- Brings the light of four board-mounted LEDs to a router's front panel, as four separate dots in a column.
- Datum: y = 0 at the panel's outer face, distances backward; z = 0 on the board's top; mm.
- LEDs, in one line at 15, 19.5, 24 and 28.5 back, stay under z = 1.2.
- Panel holes: 3.3 diameter, at z = 3.6, 8.5, 13.4 and 18.3. The nearest LED belongs to the lowest hole, and so on up.
- Board: 1.6 thick, with two 1.6 holes on the same line, 5.5 and 10.5 back.
- Room to each side of the line: 5.
- The board with its lamps slides forward into the panel.
- 20,000 a year.

Four loose pipes would mean four pieces to place and align, so one clear polycarbonate moulding carries all four arms. Each 2.6 mm round arm starts 1.2 mm over the board, just above its LED, rises, bends forward and ends flush with the panel. Because the nearest LED feeds the lowest hole, the arms nest without crossing, with 2.3 mm between them along the run.

The arms' middles lie in one plane, which is also the parting plane of a simple two-part mould.

Two posts join the arms. They are 2.2 mm thick up to the lowest arm and only 1.2 mm between the others, so that little light crosses over. Below them, 1.5 mm pegs pass through the board and are heat-staked to 2.3 mm heads.

The tips have 0.35 mm of play all round in the panel, and a 0.6 mm chamfer that leads them in.

The part in FreeCAD (millimetres):

```python
"""Status light pipe."""

import FreeCAD as App
import Part
from FreeCAD import Vector

PCB = 1.6
PIPE_D = 2.6
PIPE_LEAD_IN = 0.6
PEG_D = 1.5
PEG_HEAD = 2.3
PEG_HEAD_H = 1
STATUS_ARMS, STATUS_POSTS = [(15 + 4.5 * i, 3.6 + 4.9 * i) for i in range(4)], (5.5, 10.5)  # (back from the panel, height)


def arm(back, height):
    radius = min(4, height - 1.5)
    pipe_r = PIPE_D / 2
    z_bend = height - radius
    riser = Part.makeCylinder(pipe_r, z_bend - 1.2, Vector(0, -back, 1.2))
    circle = Part.Circle(Vector(0, -back, z_bend), Vector(0, 0, 1), pipe_r)
    bend = Part.Face(Part.Wire(circle.toShape())).revolve(
        Vector(0, radius - back, z_bend), Vector(-1, 0, 0), 90
    )
    run = Part.makeCylinder(
        pipe_r, back - radius - PIPE_LEAD_IN, Vector(0, radius - back, height), Vector(0, 1, 0)
    )
    tip = Part.makeCone(
        pipe_r, pipe_r - PIPE_LEAD_IN, PIPE_LEAD_IN, Vector(0, -PIPE_LEAD_IN, height), Vector(0, 1, 0)
    )
    return riser.multiFuse([bend, run, tip]).removeSplitter()


pipe = arm(*STATUS_ARMS[0])
for back, height in STATUS_ARMS[1:]:
    pipe = pipe.fuse(arm(back, height))

posts = []
for back in STATUS_POSTS:
    posts += [
        Part.makeCylinder(1.1, STATUS_ARMS[0][1], Vector(0, -back, 0)),
        Part.makeCylinder(0.6, STATUS_ARMS[-1][1], Vector(0, -back, 0)),  # thin between the arms, so that little light crosses over
        Part.makeCylinder(PEG_D / 2, PCB, Vector(0, -back, -PCB)),
    ]
heads = [  # heat-staked under the board
    Part.makeCylinder(PEG_HEAD / 2, PEG_HEAD_H, Vector(0, -back, -PCB - PEG_HEAD_H))
    for back in STATUS_POSTS
]

result = pipe.multiFuse(posts + heads).removeSplitter()
Part.show(result)
```
